- Pivot of a labelling arm, standing upright in two ball bearings.
- Datum: the top of the upper bearing's inner ring.
- Bearings: 20 bore, 12 wide, inner rings 27 outside. They occupy 0 to 12 and 59 to 71 below the datum, with a loose 47 mm spacer between them.
- Housing: its opening is 36 in diameter up to 3 above the datum, where its top face lies.
- Arm: underside 38 above the datum, 30 thick, with a 20 bore on the axis and four M6 screws on a 36 circle that project 15.
- Loads: 300 N sideways at 25 above the datum, 110 N at 38, and 16 N m from the weight of the arm and what it carries.
- Motion: 90° and back, every few seconds. The joint may have no end play.
- 60 a year.

The arm sits well above its bearings, so bending is the first check. At the upper bearing's middle the loads add to 30 N m at most; on 20 diameter that is 30,000 / 785 = 38 MPa. The bearing bore is ample, and 42CrMo4 leaves a wide margin.

A 50 head fills the height up to the arm. Its top has a 20 pilot, 6 high, for centring and four M6 threads, 17 deep, that hold the arm against tilting; the shaft turns freely, so they carry hardly any torque. The head starts 5 above the datum, 2 clear of the housing. Below it a 26 shoulder passes the opening and touches only the inner ring.

The tail is M16. The 20 diameter stops 0.5 short of the lower ring's end, so a lock nut clamps rings and spacer against the shoulder and leaves no end play between shaft and bearings.

Seats, shoulder and thread are turned in one chucking on the tailstock, so they run true together. Nickel plating protects the shaft.

The model, in FreeCAD:

```python
"""Elbow shaft. z = 0 is the housing's top face, 3 above the brief's datum; the tail is M16."""

import math
import FreeCAD as App
import Part
from FreeCAD import Vector

PITCH = {3: 0.5, 4: 0.7, 5: 0.8, 6: 1, 8: 1.25, 9.73: 0.907, 10: 1.5, 12: 1.75, 14: 1.5, 16: 2}  # 9.73 is G1/8, M14 is fine
SLIP = 0.03  # comes off a shaft that is pushed into a reamed or bored seat


def ring(d, count, start=0):
    return [polar(d / 2, start + 360 * k / count) for k in range(count)]


def polar(r, angle):
    return r * math.cos(math.radians(angle)), r * math.sin(math.radians(angle))


ELBOW_LIP = 3
ELBOW_SPAN = 74
SHAFT_HEAD_D, SHAFT_HEAD_H, PILOT_D, PILOT_H, ARM_BOLTS = 50, 35, 20, 6, ring(36, 4, 45)


def drilled(shape, places, d, depth):
    return shape.cut([Part.makeCylinder(d / 2, depth, p - Vector(0, 0, depth)) for p in places])


def tapped(shape, places, d, depth):
    """A blind thread, with the tap drill three pitches deeper."""
    shape = drilled(shape, places, d, depth)
    return drilled(shape, places, round(d - PITCH[d], 1), depth + 3 * PITCH[d])


def turned(*steps):
    """Half section of a round piece, as (diameter, z)."""
    points = [Vector(d / 2, 0, z) for d, z in steps]
    return Part.Face(Part.makePolygon(points + points[:1]))


seat, end, top, pilot = 0.5 - ELBOW_SPAN, -ELBOW_SPAN - 23, SHAFT_HEAD_H + PILOT_H, PILOT_D - SLIP
section = turned((0, end), (13, end), (16, end + 1.5), (16, seat - 4.15), (13, seat - 4.15), (13, seat), (19, seat), (20, seat + 0.5), (20, -ELBOW_LIP), (26, -ELBOW_LIP), (26, 2), (SHAFT_HEAD_D - 1, 2), (SHAFT_HEAD_D, 2.5),
                 (SHAFT_HEAD_D, SHAFT_HEAD_H - 0.5), (SHAFT_HEAD_D - 1, SHAFT_HEAD_H), (pilot, SHAFT_HEAD_H), (pilot, top - 0.5), (pilot - 1, top), (0, top))
shaft = section.revolve(Vector(0, 0, 0), Vector(0, 0, 1), 360)
shaft = tapped(shaft, [Vector(x, y, SHAFT_HEAD_H) for x, y in ARM_BOLTS], 6, 17)

result = shaft
Part.show(result)
```
